A robot's hand tilts between two prongs: a reducer carries one side, and this fixed hollow pivot the other. Distances run inward from the outer seat on the prong. The prong is 12 mm thick there, with a 68 mm bore and four M5 threads on an 81 mm circle. A 50 × 65 × 7 ball bearing, pressed into the hand, lies from 16 to 23 mm. The reducer fixes the hand sideways, so the bearing's inner ring must be free to slide 1 mm each way. A plastic cable sleeve of 40 mm turns with the hand inside the pivot, through ±115°. With the load held sideways, 57 N m over about 105 mm between the supports gives some 550 N on the bearing. The pivot goes in after the hand, from outside, and must come out again for service. 800 a year.

The journal carries little: 550 N at a lever of 8.5 mm is under 5 N m. What counts is that it runs true to the pilot, so both are turned in one chucking from C45, and the journal is then ground with the pilot clocked true.

The pilot is 11 mm long and fits the prong's bore. The journal is 0.02 mm under the bearing's 50, so the ring slides on easily, and it runs from 15 to 24 mm, which gives the 1 mm of float each way. The bore is 42 mm, 1 mm clear of the cable sleeve all round, and leaves a 4 mm wall at the journal. Its outer mouth has a 2 mm chamfer, which leads the sleeve in.

A 5 mm flange of 94 mm takes the four screws. Two M5 threads between them are for jacking screws, which push against the prong and draw the pivot out of its fit.

CAD program (CadQuery, mm):

```python
"""Trunnion."""

import cadquery as cq

CLEAR = {3: 3.4, 4: 4.5, 5: 5.5, 6: 6.6, 8: 9, 10: 11, 12: 13.5}
PLAY = 0.05
FORK_FLOOR = 66
BEARING5_BORE, BEARING5_WIDTH = 50, 7
JOURNAL_PLAY = 0.02
TRUNNION_D, TRUNNION_PCD, TRUNNION_PILOT, TRUNNION_BORE, TRUNNION_FLANGE = 94, 81, 68, 42, 5
FLOAT5 = 1  # the reducer locates the tilting body; the inner ring may slide this far each way on its journal
BODY_HALF = 50

TRUNNION_STEP, TRUNNION_END, JOURNAL_R = FORK_FLOOR - BODY_HALF - FLOAT5, FORK_FLOOR - BODY_HALF + BEARING5_WIDTH + FLOAT5, (BEARING5_BORE - JOURNAL_PLAY) / 2

# flange, pilot, shoulder and journal
trunnion = (
    cq.Workplane("XY", origin=(0, 0, -TRUNNION_FLANGE))
    .circle(TRUNNION_D / 2).extrude(TRUNNION_FLANGE)
    .faces("<Z").edges().chamfer(0.5)
    .faces(">Z").workplane().circle((TRUNNION_PILOT - PLAY) / 2).extrude(11)
    .faces(">Z").edges().chamfer(0.5)
    .faces(">Z").workplane().circle(27).extrude(TRUNNION_STEP - 11)
    .faces(">Z").workplane().circle(JOURNAL_R).extrude(TRUNNION_END - TRUNNION_STEP)
    .faces(">Z").edges().chamfer(0.5)
)

# bore
trunnion = (
    trunnion.faces(">Z").workplane().hole(TRUNNION_BORE)
    .faces("<Z").edges(cq.selectors.RadiusNthSelector(0)).chamfer(2)
    .faces(">Z").edges(cq.selectors.RadiusNthSelector(0)).chamfer(1)
)

# bolt holes and jacking threads
result = (
    trunnion
    .faces("<Z").workplane(origin=(0, 0, 0))
    .polarArray(TRUNNION_PCD / 2, 45, 360, 4).hole(CLEAR[5], TRUNNION_FLANGE + 1)
    .faces("<Z").workplane(origin=(0, 0, 0))
    .polarArray(TRUNNION_PCD / 2, 0, 360, 2).hole(5, TRUNNION_FLANGE + 1)
)
```
